A 7 mm carbon tube stands on a quadcopter's deck and carries a satellite receiver with compass, and this foot holds the tube upright. The tube must turn freely while the compass is aligned and then stay put. Measured from the tube's axis, the deck offers four M3 threads at 11.5 mm on the diagonals. The deck's edge is 16.5 mm to the right, a lid begins 17.5 mm to the left, and a cable guide begins 14.6 mm behind. About 40 g sits 100 mm above the deck, which in a 4 g jolt means 1.6 N sideways, along with rotor vibration near 97 Hz. It works outdoors; 3,000 a year.

Turning and then locking a round tube calls for a slit clamp. The collar is 16.8 mm high, over twice the tube's diameter, with a wall of 1.0 to 1.4 mm that can flex. A 1 mm slit runs from 4.4 mm above the deck to the top. Two lugs behind it take an M2 screw at 11 mm height.

The jolt gives 1.6 x 100 = 160 N mm. Over screw rows 16.3 mm apart that is about 10 N, so a base 2.4 mm thick is ample. It is a cross with arms 8 mm wide, which follows the screw diagonals and reaches less than 14 mm fore, aft and to either side.

PA6-GF30 keeps the clamp stiff, and moulding suits the cross and collar, with a slide for the lugs. A moulded bore would taper and grip at one end only. It is cored small and drilled to 7.1 mm.

The part in build123d (millimetres):

```python
"""Mast foot."""

import math
from build123d import *

DRAFT = 0.7
SLOPE = math.tan(math.radians(DRAFT))
UP = (Align.CENTER, Align.CENTER, Align.MIN)
DOWN = (Align.CENTER, Align.CENTER, Align.MAX)
M2_CLEAR = 2.2
M3_CLEAR = 3.4
LEAD_IN = 0.3
COLLAR_D, FOOT_T, FOOT_H, FOOT_LEG, FOOT_CORNER, FOOT_SCREW_R = 9.6, 2.4, 16.8, (17, 8), 2.5, 11.5
CLAMP_X, CLAMP_LUG, CLAMP_HALF, SLIT = -6.4, 4.8, 2.8, 1
FOOT_CLAMP_Z = 11
MAST_FIT, CORE_PIN = 7.1, 6.4


def turned(profile):
    """A round body from its (radius, z) outline."""
    with BuildPart() as part:
        with BuildSketch(Plane.XZ):
            Polygon(*profile, align=None)
        revolve(axis=Axis.Z)
    return part.part


def clamp_lugs(z):
    """Two lugs on a collar's rear side, which an M2 screw draws together."""
    with BuildPart() as lugs:
        with BuildSketch(Plane.XZ):
            with Locations((CLAMP_X, z)):
                Circle(CLAMP_LUG / 2)
            Polygon((-3, z - CLAMP_LUG / 2 - 0.2), (-3, z + CLAMP_LUG / 2 + 0.2), (CLAMP_X, z + CLAMP_LUG / 2), (CLAMP_X, z - CLAMP_LUG / 2), align=None)
        extrude(amount=CLAMP_HALF, both=True)
    return lugs.part


def clamp_slit(low, high):
    return Solid.make_box(10, SLIT, high - low, Plane((-12, -SLIT / 2, low)))


def mast_foot_blank():
    """As moulded, before the bore and the clamp's screw hole are drilled."""
    long, wide = FOOT_LEG
    with BuildPart() as foot:
        with BuildSketch():
            for angle in (45, -45):
                RectangleRounded(2 * long, wide, FOOT_CORNER, rotation=angle)
        extrude(amount=FOOT_T)
        add(turned([(0, 1), (COLLAR_D / 2 + 0.15, 1), (COLLAR_D / 2, FOOT_H - 3.2), (COLLAR_D / 2 - 0.2, FOOT_H - 2.9), (COLLAR_D / 2 - 0.25, FOOT_H), (0, FOOT_H)]))
        add(clamp_lugs(FOOT_CLAMP_Z))
        Cone(CORE_PIN / 2 - FOOT_H * SLOPE, CORE_PIN / 2, FOOT_H, align=UP, mode=Mode.SUBTRACT)
        add(clamp_slit(FOOT_T + 2, FOOT_H), mode=Mode.SUBTRACT)
        with PolarLocations(FOOT_SCREW_R, 4, 45):
            Cylinder(M3_CLEAR / 2, FOOT_T, align=UP, mode=Mode.SUBTRACT)
    return foot.part


with BuildPart() as foot:
    add(mast_foot_blank())
    Cylinder(MAST_FIT / 2, FOOT_H, align=UP, mode=Mode.SUBTRACT)
    with Locations((0, 0, FOOT_H)):
        Cone(MAST_FIT / 2, MAST_FIT / 2 + LEAD_IN, LEAD_IN, align=DOWN, mode=Mode.SUBTRACT)
    with Locations((CLAMP_X, 0, FOOT_CLAMP_Z)):
        Cylinder(M2_CLEAR / 2, 2 * CLAMP_HALF, rotation=(90, 0, 0), mode=Mode.SUBTRACT)

result = foot.part
```
